A steel tube, 6.95 mm in diameter, slides 2 mm up and down in the brass guide of a flow regulator. A PTFE ring backed by an O-ring seals it. The part wanted here closes the seal's room from below and helps to keep the tube straight.

Heights from the guide's underside:
- Guide: 14.0 mm bore up to 1.5 mm; a cone narrowing from 11.1 to 10.4 mm at 2.4 mm; then the seal's room, 10.4 mm wide, up to 4.4 mm.
- The seal needs the room's full 2.0 mm of length, with straight walls.
- Above the room the guide has a 7.0 mm bearing bore, straight from 4.4 to 7.6 mm.
- The guide stands on a ledge of the valve body at height 0. The ledge is open inside 13.0 mm.
- The tube enters from above, with a sharp rim.
- Water or glycol at up to 16 bar presses from below, at -10 to 120 °C.
- 100,000 are needed a year.

Closing the room and steadying the tube can be done by one stepped ring. It is turned from brass C360, with its press seat and bore cut in one chucking so that they run true to each other.

The flange is 14.02 mm across and 1.5 mm thick, 0.02 mm tight in the guide and level with its underside. Its edge overlaps the body's 13 mm ledge by 0.5 mm all round, so it cannot drop out even if the press fit loosens. Pressure from below pushes it against the guide's shoulder.

A spigot of 10.2 mm rises through the guide's cone to 2.4 mm. It fills the space where the O-ring could otherwise spread, and leaves the seal its straight 2 mm.

The 7.0 mm bore is the tube's second bearing. With the guide's own bore alone, 3.2 mm long, the 0.05 mm of play would let the tube tilt 0.9°. Together they span 7.6 mm, which brings this to 0.4°. The bore's upper end opens to 7.3 mm, to lead the sharp rim in.

The model, in OpenSCAD:

```openscad
// Seal keeper. Shuts the PTFE ring and its O-ring into the guide, and is the tube's lower bearing.

$fn = 96;

TUBE_D = 7;
GLIDE_ROOM_D = 10.4;
GLIDE_ROOM_Z = 2.4;
KEEPER_D = 14;
KEEPER_H = 1.5;
KEEPER_MOUTH = 7.3;
PRESS = 0.02;
PLAY = 0.05;
LEAD_IN = 0.3;

keeper_r = (KEEPER_D + PRESS) / 2;
spigot_r = (GLIDE_ROOM_D - 4 * PLAY) / 2;
bore_r = TUBE_D / 2;
mouth_r = KEEPER_MOUTH / 2;

module keeper() {
    rotate_extrude()
        polygon([
            // Outside, with the lead-in of the press fit
            [keeper_r, 0],
            [keeper_r, KEEPER_H - LEAD_IN],
            [keeper_r - LEAD_IN, KEEPER_H],
            [spigot_r, KEEPER_H],
            [spigot_r, GLIDE_ROOM_Z],
            // Bore, with a 45 degree mouth at the top
            [mouth_r, GLIDE_ROOM_Z],
            [bore_r, GLIDE_ROOM_Z - (mouth_r - bore_r)],
            [bore_r, 0]
        ]);
}

keeper();
```
